Each arm of a drone is a 40 mm carbon tube with a motor above its end. This part sits on the tube, carries the motor's housing and closes that housing from below.

Datum: rotor axis and tube axis; u outward along the tube, v across, heights from the tube's axis; mm.
- Housing rim: flat, height 22.5, u −78 to 43, 58 wide.
- Four M4 screws at u ±33, v ±24 come up from a clamp half below the tube into the housing. Two M3 at u −72.5, v ±23.5.
- A motor controller, u −72 to 16, 36 wide, is taped on top and must shed its heat.
- Leads rise through a 16 mm bush at u 26.
- The tube has a 6 mm hole on top at u −10, to set the rotor upright.
- Lift 220 N, torque 8.8 N m. Rain; water must not collect.
- 2,000 a year.

The part is lid, heat sink and clamp at once. At 2,000 a year a die casting in A380 gives all three without milling.

Its flat top is the parting face and closes the housing's rim. The 3 mm floor carries heat from the controller to the clamp and to four fins that straddle the tube under its inner end.

The lower side is half of a tube clamp, 82 mm long. It ends 0.5 mm above the tube's axis, so the screws close on the tube before the halves meet. A cast peg enters the tube's 6 mm hole and fixes the rotor's angle; friction alone could slip.

Solid metal beside the tube would be thick and porous, so two pockets are cored from above. They would hold water, so each drains through two 3 mm holes drilled in its side. The screw holes are cored with taper, 5.8 mm at the top and 4.5 mm at the bottom.

CAD program (build123d, mm):

```python
"""Motor saddle. x is u and y is v; z counts from the ground, so the tube's axis lies at z = ARM_Z, and the rotor's at x = y = 0."""

import functools
import math
from build123d import *

SIDES = (1, -1)  # of the tube: +v, -v
CLEAR = {3: 3.4, 4: 4.5, 5: 5.5, 6: 6.6}  # clearance holes, ISO 273
ARM_Z = 272
TUBE_D = 40
TUBE_LEAD_U = 26
TUBE_LEAD_D = 16
POD_PEG_U, POD_PEG_D, POD_PEG_L = -10, 6, 3  # on the saddle, in a hole of the tube: it sets the rotor's axis upright
CAST_WALL, CAST_DRAFT = 2.5, 2
HOUSING_U = (-78, 43)
HOUSING_W = 58
HOUSING_Z = 294.5
CLAMP_L, CLAMP_D, CLAMP_GAP, CLAMP_BOSS_D = 82, 46, 1, 9
CLAMP_BOLTS = [(u, v) for u in (-33, 33) for v in (-24, 24)]
LID_SCREWS = [(-72.5, v) for v in (-23.5, 23.5)]
SADDLE_T, SADDLE_FINS = 3, (-72, -65, -58, -51)
DRAIN_U, DRAIN_HOLE_D, POCKET_Z = 18, 3, ARM_Z + 15.5  # the housing's floor drains into the saddle's two pockets, and each of these through two holes in its side


def facing(at, way):
    """A place whose z axis points along way."""
    return Location(Plane(at, z_dir=way))


def rod(start, end, d):
    way = Vector(end) - Vector(start)
    return Solid.make_cylinder(d / 2, way.length, Plane(start, z_dir=way))


def pad(length, width, radius=0):
    with BuildSketch() as sketch:
        RectangleRounded(length, width, radius) if radius else Rectangle(length, width)
    return sketch.sketch


def tray(u0, u1, width, radius, z0, z1, draft=CAST_DRAFT):
    """A drafted block with round corners, at full size at z0."""
    shrink = abs(z1 - z0) * math.tan(math.radians(draft))
    with BuildPart() as block:
        loft([Pos((u0 + u1) / 2, 0, z) * pad(u1 - u0 - 2 * s, width - 2 * s, max(radius - s, 0.5)) for z, s in ((z0, 0), (z1, shrink))], ruled=True)
    return block.part


def peg(x, y, d, z0, z1, draft=CAST_DRAFT):
    """A drafted boss or core pin, d across at z0."""
    return Solid.make_cone(d / 2, d / 2 - abs(z1 - z0) * math.tan(math.radians(draft)), abs(z1 - z0), Plane((x, y, z0), z_dir=(0, 0, z1 - z0)))


def turned(profile):
    with BuildPart() as part:
        with BuildSketch(Plane.XZ):
            Polygon(*profile, align=None)
        revolve(axis=Axis.Z)
    return part.part


PITCH = {3: 0.5, 4: 0.7, 5: 0.8}  # ISO 261


def hole(at, along, d, depth, tap=None, pitch=None):
    """A hole of a drill jig. tap is "through", or "blind" with depth as the length of the thread."""
    return {"at": tuple(at), "along": tuple(along), "d": d, "depth": depth, "tap": tap, "pitch": pitch}


def blind_thread(d, depth, pitch=None):
    """Radius and depth round a blind tapped hole: the thread, three pitches of core hole, the drill's point."""
    pitch = pitch or PITCH[d]
    core, floor = (d - pitch) / 2, depth + 3 * pitch
    return [(d / 2, 0), (d / 2, depth), (core, depth), (core, floor), (0, floor + 0.6 * core)]


SADDLE_DRAINS = [hole((u, side * (CLAMP_D + 1) / 2, POCKET_Z + DRAIN_HOLE_D / 2 - 0.2), (0, -side, 0), DRAIN_HOLE_D, 4.2) for u in (-DRAIN_U, DRAIN_U) for side in SIDES]
SADDLE_Z = ARM_Z + CLAMP_GAP / 2


def tube_seat(reach=90):
    return rod((-reach, 0, ARM_Z), (reach, 0, ARM_Z), TUBE_D)


def saddle_pockets():
    with BuildPart() as pocket:
        with BuildSketch(Plane.YZ):
            Polygon((17, POCKET_Z), (20.1, POCKET_Z), (20.6, HOUSING_Z), (10.5, HOUSING_Z), (10.6, HOUSING_Z - 1.5), align=None)
        extrude(amount=CLAMP_L / 2, both=True)
        add(tray(CAST_WALL - CLAMP_L / 2, CLAMP_L / 2 - CAST_WALL, HOUSING_W, 1, HOUSING_Z, ARM_Z, 4), mode=Mode.INTERSECT)
        add([peg(u, v, CLAMP_BOSS_D + 1.2, ARM_Z + 15, HOUSING_Z, 3) for u, v in CLAMP_BOLTS], mode=Mode.SUBTRACT)
    pockets = [pocket.part, pocket.part.mirror(Plane.XZ)]
    pins = [peg(u, v, CLEAR[4] + 1.3, HOUSING_Z, SADDLE_Z, 1.7) for u, v in CLAMP_BOLTS] + [peg(u, v, CLEAR[3] + 0.4, HOUSING_Z, HOUSING_Z - SADDLE_T, 4) for u, v in LID_SCREWS]
    return pockets + pins + [peg(TUBE_LEAD_U, 0, TUBE_LEAD_D + 0.6, HOUSING_Z, HOUSING_Z - 5, 4)]


@functools.cache
def saddle_blank():
    """The floor of the controller's housing, and the upper half of the tube clamp."""
    under = HOUSING_Z - SADDLE_T
    with BuildPart() as saddle:
        add(tray(*HOUSING_U, HOUSING_W, 5, HOUSING_Z, under))
        add(tray(-CLAMP_L / 2, CLAMP_L / 2, CLAMP_D + 1, 1.5, under, SADDLE_Z, 1.5))
        add([peg(u, v, CLAMP_BOSS_D + 0.6, under, SADDLE_Z, 1.5) for u, v in CLAMP_BOLTS])
        add([tray(u - 1.3, u + 1.3, 36, 1, under, under - 8, 3) for u in SADDLE_FINS])
        add([tube_seat(), *saddle_pockets()], mode=Mode.SUBTRACT)
        add(peg(POD_PEG_U, 0, POD_PEG_D - 0.04, ARM_Z + TUBE_D / 2 + 0.5, ARM_Z + TUBE_D / 2 - POD_PEG_L, 1))
    return saddle.part


blank = saddle_blank()
holes = SADDLE_DRAINS
turn = 0

cutters = [facing(h["at"], h["along"]) * Rot(0, 0, turn) * turned([(0, 0), *(blind_thread(h["d"], h["depth"], h["pitch"]) if h["tap"] == "blind" else [(h["d"] / 2, 0), (h["d"] / 2, h["depth"]), (0, h["depth"])])]) for h in holes]
with BuildPart() as part:
    add(blank)
    add(cutters, mode=Mode.SUBTRACT)

result = part.part
```
